One person must be able to lift away the cover over a cabinet's rear opening, 560 mm wide and 1525 mm high, without tools, and the cabinet's warm air leaves through it. Heights are from the opening's lower edge and depths from the posts' outer face, with which the cover lies flush: two 6 mm pegs stand up from 12 mm shoulders 3 mm high, 220 mm either side of the middle and 12 mm deep; two stops near the top corners are 20 mm deep; a latch that needs a hole 30 x 72 mm sits at 1471 mm on the centre line; and a 120 mm fan of 135 m³/h, with M4 screws on a 105 mm square, hangs behind the cover at 495 mm. The fan's face, with a 114 mm bore, a 44 mm hub and a cross of 5 mm struts, bears on the cover, and its blades turn 6.5 mm further in. Fingers must not reach the fan's blades, and 40 covers are made a year.

To be lifted by one person the cover has to be light, and to shut against its stops it has to stay flat. A tray of 1.5 mm DC01 does both at about 11 kg. It measures 554 x 1519 mm, with 3 mm of gap all round.

All four edges are folded in to a depth of 20 mm, which is where the stops are. The two long flanges raise the sheet's second moment from about 160 to 6900 mm⁴, so it doesn't flap when carried. The flanges end 4.5 mm short of the corners, so that the bends don't run into each other.

The bottom flange has two 6.6 mm holes that drop over the pegs, and it rests on their shoulders.

The fan blows through fifteen slots of 88 x 4 mm, at a pitch of 7 mm. Together they open 5200 mm², but the fan's frame, hub and struts cover about 1500 of it, so the air leaves at 0.0375/0.0037 = 10.1 m/s at most.

The slots are this narrow to keep fingers off the blades, which turn 1.5 + 6.5 = 8 mm behind the cover's outer face. A fingertip can reach up to 10 mm through a 6 mm slot, which is 2 mm too far, but only 2 mm through one of 4 mm (ISO 13857).

The blank is laser cut, bent and powder coated.

CAD program (FreeCAD, mm):

```python
"""Rear panel. y is the height above the ground, with the opening's lower edge at y = 405; z points out of the cabinet."""

import FreeCAD as App
import Part
from FreeCAD import Vector
import math

CLEAR = {3: 3.4, 4: 4.5, 5: 5.5, 6: 6.6, 8: 9}  # clearance holes
WIDTH, HEIGHT, BASE_Z = 710, 1905, 100
POST = 75
SIDE_Y, TOP_Z = WIDTH / 2, BASE_Z + HEIGHT
BAY_Y, LINTEL_Z = SIDE_Y - POST, TOP_Z - POST
REAR_RAIL_Z = 330
SKIN, GAP, PANEL_FLANGE, PANEL_R, CORNER_RELIEF = 1.5, 3, 20, 2.5, 0.5
PANEL_TOP = LINTEL_Z - GAP
PEG_SPAN, PEG_IN = 440, 12
LATCH_Z = 1876
LATCH_HOLE = (30, 72)
FAN_Z, FAN_HOLES = 900, 105
FAN_SLOT_WIDE, FAN_SLOT_PITCH = 4, 7  # any wider, and a fingertip reaches the blades
RIGHT = Vector(0, 1, 0)
UP = Vector(0, 0, 1)
BOTH = (-1, 1)


def corners(x, y):
    return [(i * x / 2, j * y / 2) for i in BOTH for j in BOTH]


def bent_line(first, last, top, radius, y):
    """Edges up from the flange's foot at x = first, across at z = top and down at x = last."""
    foot = -PANEL_FLANGE
    turn = radius if first < last else -radius
    nip = 1 - 1 / math.sqrt(2)
    a, b = Vector(first, y, top - radius), Vector(first + turn, y, top)
    c, d = Vector(last - turn, y, top), Vector(last, y, top - radius)
    return [
        Part.LineSegment(Vector(first, y, foot), a).toShape(),
        Part.Arc(a, Vector(first + turn * nip, y, top - radius * nip), b).toShape(),
        Part.LineSegment(b, c).toShape(),
        Part.Arc(c, Vector(last - turn * nip, y, top - radius * nip), d).toShape(),
        Part.LineSegment(d, Vector(last, y, foot)).toShape(),
    ]


def folded(low, high, start, end):
    """Sheet with a flange down at x = low and x = high, running along y from start to end."""
    foot = -PANEL_FLANGE
    edges = bent_line(low, high, 0, PANEL_R + SKIN, start)
    edges.append(Part.LineSegment(Vector(high, start, foot), Vector(high - SKIN, start, foot)).toShape())
    edges += bent_line(high - SKIN, low + SKIN, -SKIN, PANEL_R, start)
    edges.append(Part.LineSegment(Vector(low + SKIN, start, foot), Vector(low, start, foot)).toShape())
    return Part.Face(Part.Wire(edges)).extrude(Vector(0, end - start, 0))


def slot(length, width, x, y, start, end):
    """A round-ended slot along y, centred at (x, y)."""
    r, h = width / 2, (length - width) / 2
    a, b = Vector(x + r, y - h, start), Vector(x + r, y + h, start)
    c, d = Vector(x - r, y + h, start), Vector(x - r, y - h, start)
    wire = Part.Wire([
        Part.LineSegment(a, b).toShape(),
        Part.Arc(b, Vector(x, y + h + r, start), c).toShape(),
        Part.LineSegment(c, d).toShape(),
        Part.Arc(d, Vector(x, y - h - r, start), a).toShape(),
    ])
    return Part.Face(wire).extrude(Vector(0, 0, end - start))


def panel_tray(half, sill):
    """A lift-off panel with four flanges; its outer face is z = 0."""
    x, low, bend = half - GAP, sill + GAP, SKIN + PANEL_R + CORNER_RELIEF
    sides = folded(-x, x, low + bend, PANEL_TOP - bend)
    ends = folded(low, PANEL_TOP, bend - x, x - bend).rotated(Vector(0, 0, 0), UP, 90)
    tray = sides.fuse(ends).removeSplitter()
    cuts = [Part.makeCylinder(6.6 / 2, SKIN, Vector(i * PEG_SPAN / 2, low, -PEG_IN), RIGHT) for i in BOTH]
    wide, tall = LATCH_HOLE
    cuts.append(Part.makeBox(wide, tall, SKIN, Vector(-wide / 2, LATCH_Z - tall / 2, -SKIN)))
    return tray.cut(cuts)


def make_rear_panel():
    panel = panel_tray(BAY_Y, REAR_RAIL_Z + POST)
    cuts = [slot(88, FAN_SLOT_WIDE, FAN_SLOT_PITCH * k, FAN_Z, -SKIN, 0) for k in range(-7, 8)]
    cuts += [Part.makeCylinder(CLEAR[4] / 2, SKIN, Vector(x, FAN_Z + y, -SKIN)) for x, y in corners(FAN_HOLES, FAN_HOLES)]
    return panel.cut(cuts)


result = make_rear_panel()
Part.show(result)
```
